The rear end of a robot's wrist case is open and needs closing. The closure also carries a motor driver card, which should come out with it.

Coordinates are width, then height, from the middle of the opening. The case is an octagon 100 wide and 116 high with its corners cut off by 22 mm. It has M4 threads at (0, ±52), (43.5, ±32) and (-44, 0). The card is 84 x 60 mm and stands upright inside, with holes at (±26, ±38). It sits on 5 mm spacers and is 1.6 mm thick; its M3 screws are 10 mm long.

When the arm folds, this end moves close past other parts, so nothing may stand out from its outer face. Rain and bumps are normal. Quantity is 30 a year.

A flat plate is enough, since all the depth is in the case. I cut it by laser from 4.76 mm 6061-T6 to the case's own octagon, so the edges run flush and nothing catches.

The thickness comes from two kinds of screw. Countersinks for the five M4 screws go 2.2 mm deep and leave about 2.5 mm under the heads, with nothing standing out. On the inside, the card's M3 screws have 10 - 5 - 1.6 = 3.4 mm left to enter the plate: more than one diameter of thread, and short of the outer face.

The four card holes are tapped right through the plate, and thread locker on the screws seals them. Card and plate therefore come out together after five screws, and no bracket is needed inside. After the laser, only countersinking and tapping remain. Bare metal on metal would let rain in to the card, so at assembly the case's rim gets an unbroken bead of non-setting sealant, run inside the five M4 screws. The plate still comes off again.

The model, in CadQuery:

```python
"""Wrist end plate.

x runs along the case: the opening lies at x = -40, and the plate's outer face looks toward -x.
Width is y, counted to the left as seen from outside, and height is z.
"""

import cadquery as cq

PLATE = 4.76
CLEARANCE = {3: 3.4, 4: 4.5, 5: 5.5, 6: 6.6, 8: 9}  # ISO 273

CARD_HOLES = (76, 52)
WRIST_W = 100
WRIST_H = 116
WRIST_CHAMFER = 22
WRIST_BACK = -40
WRIST_SCREWS = [(0, 52), (0, -52), (43.5, 32), (43.5, -32), (-44, 0)]

# The outer face; its coordinates are (z, y)
outside = cq.Workplane("ZY", origin=(WRIST_BACK - PLATE, 0, 0))

result = (
    cq.Workplane("ZY", origin=(WRIST_BACK, 0, 0))
    .rect(WRIST_H, WRIST_W)
    .extrude(PLATE)
    .edges("|X")
    .chamfer(WRIST_CHAMFER)
    # For ISO 10642 heads
    .copyWorkplane(outside)
    .pushPoints([(z, y) for y, z in WRIST_SCREWS])
    .cskHole(CLEARANCE[4], 2 * 1.12 * 4, 90)
    # M3
    .copyWorkplane(outside)
    .rarray(*CARD_HOLES, 2, 2)
    .hole(3)
)
```
